Rain drips into the bay where a robot's control board sits, so the board needs a closed box; 60 are built a year. The board is 120 × 80 × 1.6 mm, with four holes on 110 × 70 mm. Eight 6 mm cables, four through each end, arrive with plugs already fitted and seal in slit slide-in grommets made for a 12 mm slot in a 3 mm wall. A flat 150 × 104 mm lid closes the top, with screws on 138 × 92 mm and a 3 mm foam gasket that seals when squeezed to 2 mm. The bay's floor has two plain 6.6 mm holes 172 mm apart, on the box's centre line, for M6 screws that come from below and take lock nuts, and there is 150 mm of height. Loads are only road shocks on the board and the cables.

The plugs are larger than the grommets' holes, so the slit grommets are laid round the cables. A closed port would still have to pass each plug. Each port is therefore a 12 mm slot open to the rim. Cable and grommet drop in from above, and the lid's foam closes the top.

Slots, posts and feet in one piece would need a mould if cast or injected. Sixty a year suit printing in PA12 powder, which needs no tool.

The box is 150 × 104 × 48 mm with 3 mm walls, as the grommets ask. Four posts hold the board 12 mm up. In the corners, columns end in stubs 2 mm above the rim. The lid screws down onto the stubs, so the foam is always squeezed to 2 mm, however hard the screws are turned.

Two 4 mm thick ears take the floor's M6 screws outside the sealed space. Board and lid use tapping screws in 2.3 mm holes.

The part in FreeCAD (millimetres):

```python
"""Controller case."""

import math

import FreeCAD as App
import Part
from FreeCAD import Vector

CONTROLLER = (40, -370, 150, 104, 48)
BOARD_SCREWS = (110, 70)
BOARD_Z = 12
LID_SCREWS = (138, 92)
CASE_WALL = 3
CASE_EAR = 86
CASE_PORTS = (-27, -9, 9, 27)
CASE_PORT_Z = 41
CASE_PORT_D = 12
LID_GAP = 2
LID_STUB = 6
BOTH = (-1, 1)
CLEAR = {3: 3.4, 4: 4.5, 5: 5.5, 6: 6.6, 8: 9, 10: 11}


def grid_of(pitches):
    return [(i * pitches[0] / 2, j * pitches[1] / 2) for i in BOTH for j in BOTH]


def rounded_box(length, width, height, radius):
    """A box that stands on XY, centred, with its upright edges rounded."""
    box = Part.makeBox(length, width, height, Vector(-length / 2, -width / 2, 0))
    return box.makeFillet(radius, [e for e in box.Edges if e.BoundBox.ZLength > height / 2])


def cavity(length, width, height, post):
    """The case's inside, from z = 0, with a post left round each of the lid's screws."""
    x, y = length / 2 - CASE_WALL, width / 2 - CASE_WALL
    px, py = LID_SCREWS[0] / 2, LID_SCREWS[1] / 2
    # where each post's circle meets the walls
    ax = px - math.sqrt(post**2 - (y - py) ** 2)
    ay = py - math.sqrt(post**2 - (x - px) ** 2)
    mx, my = px - post / math.sqrt(2), py - post / math.sqrt(2)
    arcs = []
    for i, j in ((1, 1), (-1, 1), (-1, -1), (1, -1)):
        points = [Vector(i * x, j * ay, 0), Vector(i * mx, j * my, 0), Vector(i * ax, j * y, 0)]
        arcs.append(points if i * j > 0 else points[::-1])
    edges = []
    for arc, following in zip(arcs, arcs[1:] + arcs[:1]):
        edges.append(Part.Arc(*arc).toShape())
        edges.append(Part.LineSegment(arc[2], following[0]).toShape())
    return Part.Face(Part.Wire(edges)).extrude(Vector(0, 0, height))


def drilled(at, d, depth):
    """A hole down from a point, with its drill's point."""
    points = [(0, 0), (d / 2, 0), (d / 2, -depth), (0, -depth - 0.3 * d), (0, 0)]
    half_section = Part.Face(Part.makePolygon([Vector(r, 0, z) for r, z in points]))
    hole = half_section.revolve(Vector(0, 0, 0), Vector(0, 0, 1), 360)
    return hole.translated(Vector(*at))


def port(y, width, length):
    """A cable's port, open to the case's rim so that the plug needn't pass it."""
    x, r, top = -length / 2, width / 2, CONTROLLER[4]
    left, right = Vector(x, y - r, CASE_PORT_Z), Vector(x, y + r, CASE_PORT_Z)
    top_left, top_right = Vector(x, y - r, top), Vector(x, y + r, top)
    outline = Part.Wire([
        Part.Arc(left, Vector(x, y, CASE_PORT_Z - r), right).toShape(),
        Part.LineSegment(right, top_right).toShape(),
        Part.LineSegment(top_right, top_left).toShape(),
        Part.LineSegment(top_left, left).toShape(),
    ])
    return Part.Face(outline).extrude(Vector(length, 0, 0))


length, width, height = CONTROLLER[2:]

ears = rounded_box(2 * CASE_EAR + 20, 24, 4, 8)
ears = ears.cut([Part.makeCylinder(CLEAR[6] / 2, 4, Vector(i * CASE_EAR, 0, 0)) for i in BOTH])
part = rounded_box(length, width, height, 6).fuse(ears).removeSplitter()

part = part.cut(cavity(length, width, height, 5).translated(Vector(0, 0, CASE_WALL)))

posts = [Part.makeCylinder(4, BOARD_Z, Vector(x, y, 0)) for x, y in grid_of(BOARD_SCREWS)]
posts += [Part.makeCylinder(LID_STUB / 2, height + LID_GAP, Vector(x, y, 0)) for x, y in grid_of(LID_SCREWS)]
part = part.fuse(posts).removeSplitter()

part = part.cut([port(y, CASE_PORT_D, length) for y in CASE_PORTS])
part = part.cut([
    drilled((x, y, z), 2.3, 9)
    for screws, z in ((BOARD_SCREWS, BOARD_Z), (LID_SCREWS, height + LID_GAP))
    for x, y in grid_of(screws)
])

result = part.removeSplitter()
Part.show(result)
```
